Offcuts from a 3 m shear slide away to the rear on a sheet-metal chute. One cross-member has to carry that chute between the machine's two posts.

- The posts' inner faces are 3,180 mm apart; each is a flat steel wall 96 mm deep.
- The chute is 2 mm sheet, 3,004 mm wide, sloping down to the rear at 30 degrees. The support meets its underside 210 mm up the slope from its rear edge.
- It carries the chute, 16 kg, and up to 12 kg of offcuts, spread along the length.
- Sag at mid-length must stay under 15 mm.
- It stands indoors, among scale and some oil.
- The need is 100 a year.

Chute and offcuts weigh 28 kg, and the member itself about 7.5 kg, so it carries 350 N over 3,180 mm. A square tube 40 × 40 × 2 in S235 sags about 10 mm even if its ends are taken as merely resting; welded ends reduce that. The bending moment is 350 × 3.18 / 8 = 139 N m, which gives roughly 55 MPa across the tube's corner.

I choose a square tube because it can lie turned with the slope, so that one flat side meets the sheet along its whole width and can be stitched to it. Turned by 30 degrees it is about 52 mm deep, and still lands fully on the posts' flat walls. It is sawn square to 3,180 mm and needs no holes or machining.

CAD program (build123d, mm):

```python
"""Chute rail, from its middle and drawn level; in place it is turned 30 degrees about its length, rear side down."""

from math import radians, sin, tan
from build123d import *

STAND_X = 1615
STAND_W = 50
STAND_IN = STAND_X - STAND_W / 2
CHUTE_RAIL = 40
CHUTE_RAIL_WALL = 2


def outline(points):
    """A face through the points; a third number rounds that corner."""
    corners, turns = [Vector(*p[:2]) for p in points], []
    for k, (point, corner) in enumerate(zip(points, corners)):
        if len(point) == 2 or not point[2]:
            turns.append([corner])
            continue
        back, on = (corners[k - 1] - corner).normalized(), (corners[(k + 1) % len(corners)] - corner).normalized()
        half, r = radians(back.get_angle(on)) / 2, point[2]
        turns.append([corner + back * (r / tan(half)), corner + (back + on).normalized() * (r / sin(half) - r), corner + on * (r / tan(half))])
    edges = []
    for turn, following in zip(turns, turns[1:] + turns[:1]):
        if len(turn) == 3:
            edges.append(Edge.make_three_point_arc(*turn))
        if (following[0] - turn[-1]).length > 1e-6:
            edges.append(Edge.make_line(turn[-1], following[0]))
    return Face(Wire(edges))


def rect(u0, u1, v0, v1, r=0):
    return outline([(u0, v0, r), (u1, v0, r), (u1, v1, r), (u0, v1, r)])


def centred(w, h, r=0):
    return rect(-w / 2, w / 2, -h / 2, h / 2, r)


def box_section(w, h, wall):
    return Face(centred(w, h, 2 * wall).outer_wire(), [centred(w - 2 * wall, h - 2 * wall, wall).outer_wire()])


def prism(sketch, axis, start, end, mode=Mode.ADD):
    """Extrudes the sketch along an axis. It is drawn in (y, z) for x, in (x, z) for y, in (x, y) for z."""
    plane = {"x": Plane.YZ.offset(start), "y": Plane.XZ.offset(-end), "z": Plane.XY.offset(start)}[axis]
    extrude(plane * sketch, amount=end - start, dir=plane.z_dir, mode=mode)


def slab(sketch, axis, thickness, mode=Mode.ADD):
    prism(sketch, axis, -thickness / 2, thickness / 2, mode)


with BuildPart() as p:
    slab(box_section(CHUTE_RAIL, CHUTE_RAIL, CHUTE_RAIL_WALL), "x", 2 * STAND_IN)

result = p.part
```
